When the lowered fork of a pallet truck meets a loose board on the floor, a small free-running roller should touch it before the fork's steel edges do. It turns on a plain steel shoulder 12 mm in diameter and 25 mm long, between a flat steel face and an 18 mm screw head. From this axis the floor lies 40 mm below, the fork's edges 6 mm below and the underside of its top 38.6 mm above. Keep at least 15 mm off the floor, so that joints and grit pass. Contact is rare, brief and a few hundred newtons, in dust and without lubrication. Yearly need: 600.

Rare, light contact without grease calls for a plastic that runs dry on steel, so the roller is acetal and needs no bush. It is turned from rod, which takes no tool at this number.

A diameter of 44 mm puts its lowest point 18 mm above the floor and 16 mm below the fork's edges, so a board meets the roller first. It also leaves 16.6 mm under the fork's top.

The bore is 12.1 mm for a free fit on the shoulder. The length of 24.7 mm leaves 0.3 mm end play, so tightening the screw cannot clamp the roller. Chamfers of 1.5 mm on both rims help it over a board that it meets at an angle.

The part in FreeCAD (millimetres):

```python
"""Entry roller."""

import FreeCAD as App
import Part
from FreeCAD import Vector

ENTRY_D = 44
ENTRY_L = 25

radius, length = ENTRY_D / 2, ENTRY_L - 0.3
profile = [(6.05, 0), (radius - 1.5, 0), (radius, 1.5), (radius, length - 1.5), (radius - 1.5, length), (6.05, length)]

# A body of revolution about z, from (radius, z) points
points = [Vector(r, 0, z) for r, z in profile]
face = Part.Face(Part.makePolygon(points + points[:1]))
roller = face.revolve(Vector(0, 0, 0), Vector(0, 0, 1), 360)

result = roller
Part.show(result)
```
